Each arm of a spraying drone ends in a 40 mm round stub. We need the block that cradles it between two deck plates.

Measured from the stub's axis, at the middle of the clamped length:
- The stub is held over 40 mm and has a shoulder at the outer end.
- The plates, 2.5 mm thick, touch the block 5 mm and 55 mm below the axis. The near one is slotted 41 mm wide for the stub.
- A strap clamps the stub from above with four M4 screws at ±14 mm along and ±26.5 mm across. They reach 9 mm into the block.
- The far plate has M4 screws at the same four places. The near plate has two more, at +5 mm along (outward).
- Both plates are pinned with 5 x 12 mm spring pins at -5 mm along, ±26.5 mm across.
- Peak lift is 260 N, 646 mm out along the arm.
- Wet, with pesticide. 2,400 a year.

Lift bends the block with 260 × 0.646 = 168 N m. The plates take that as a pair of 3.2 kN forces, and two of the strap's screws pull about 168 / 0.028 / 2 = 3 kN each.

Every feature but the holes runs straight along the stub, so the block is a 6063 extrusion sawn to 40 mm. At 2,400 a year the die pays, and only drilling and tapping remain.

The section is 62 mm wide and 50 mm high. Two posts, 9 mm thick, stand under the screw rows and leave 2.5 mm beside an M4 thread and 2 mm beside a pin. Threads are 12 mm deep from either end.

Between the threads the posts need no such width, so a groove 15 mm high and 5 mm deep thins each one from outside. The middle is hollow, with 3 mm left under the stub and 3 mm at the floor. Pin holes are 11 mm deep, for the 9.5 mm of pin that passes the plate.

The model, in CadQuery:

```python
"""Stub saddle. Stands between two deck plates and cradles a stub"""

import math
import cadquery as cq

SIDES = (-1, 1)  # left, right
PITCH = {3: 0.5, 4: 0.7, 5: 0.8, 6: 1}
RUN_OUT = 2  # plain hole under a blind thread
RAIL_H = 50
RAIL_Z = 420
RAIL_BOTTOM = RAIL_Z - RAIL_H / 2
DOWEL_D = 5
DOWEL_L = 12
FRONT_HINGE = (-246, 177, 450)
TUBE_D = 40
SADDLE_L, SADDLE_W, SADDLE_WALL, SADDLE_POST, SADDLE_WAIST = 40, 62, 3, 9, (5, 15)
SADDLE_RISE = FRONT_HINGE[2] - RAIL_BOTTOM
SADDLE_TOP = RAIL_H - SADDLE_RISE
SADDLE_SCREWS, LAND_SCREW, SADDLE_THREAD = (14, 26.5), 5, 12


def tan(angle):
    return math.tan(math.radians(angle))


def turned(profile):
    """A round body from its (radius, length) outline."""
    return cq.Workplane("XZ").polyline(profile).close().revolve(360, (0, 0, 0), (0, 1, 0)).val()


def bores(plane, spots, diameter, depth):
    """Drills at each spot, along the plane's -z; each hole ends in the drill's point."""
    tip = diameter / 2 / tan(59)
    drill = turned([(0, 0), (diameter / 2, 0), (diameter / 2, -depth), (0, -depth - tip)])
    return cq.Workplane(plane).pushPoints(spots).eachpoint(lambda place: drill.moved(place), True)


def tapped(plane, spots, size, depth):
    """Blind threads with their run-out."""
    core = (size - PITCH[size]) / 2
    drill = turned([(0, 0), (size / 2, 0), (size / 2, -depth), (core, -depth), (core, -depth - RUN_OUT), (0, -depth - RUN_OUT - core / tan(59))])
    return cq.Workplane(plane).pushPoints(spots).eachpoint(lambda place: drill.moved(place), True)


SADDLE_HOLES = [(a * SADDLE_SCREWS[0], b * SADDLE_SCREWS[1]) for a in SIDES for b in SIDES]
LAND_HOLES, SADDLE_DOWELS = ([(a * LAND_SCREW, b * SADDLE_SCREWS[1]) for b in SIDES] for a in (1, -1))


def section():
    """The saddle's end face, with the stub's axis at its origin."""
    return cq.Workplane("YZ", origin=(-SADDLE_L / 2, 0, 0))


void_h = RAIL_H - 15
void = (
    section()
    .center(0, SADDLE_WALL - SADDLE_RISE + void_h / 2)
    .rect(SADDLE_W - 2 * SADDLE_POST, void_h)
    .extrude(SADDLE_L)
    .cut(section().circle(TUBE_D / 2 + SADDLE_WALL).extrude(SADDLE_L))
    .edges("|X")
    .fillet(1.5)
)

waist = (
    section()
    .pushPoints([(s * SADDLE_W / 2, SADDLE_TOP - RAIL_H / 2) for s in SIDES])
    .rect(2 * SADDLE_WAIST[0], SADDLE_WAIST[1])
    .extrude(SADDLE_L)
    .edges("|X")
    .fillet(3)
)

part = (
    section()
    .center(0, SADDLE_TOP - RAIL_H / 2)
    .rect(SADDLE_W, RAIL_H)
    .extrude(SADDLE_L)
    .cut(section().circle(TUBE_D / 2).extrude(SADDLE_L))
    .cut(void)
    .cut(waist)
)

above = cq.Plane(origin=(0, 0, SADDLE_TOP), xDir=(1, 0, 0), normal=(0, 0, 1))
below = cq.Plane(origin=(0, 0, -SADDLE_RISE), xDir=(1, 0, 0), normal=(0, 0, -1))

result = (
    part
    .cut(tapped(above, SADDLE_HOLES + LAND_HOLES, 4, SADDLE_THREAD))
    .cut(tapped(below, SADDLE_HOLES, 4, SADDLE_THREAD))
    .cut(bores(above, SADDLE_DOWELS, DOWEL_D, DOWEL_L - 1))
    .cut(bores(below, SADDLE_DOWELS, DOWEL_D, DOWEL_L - 1))
)
```
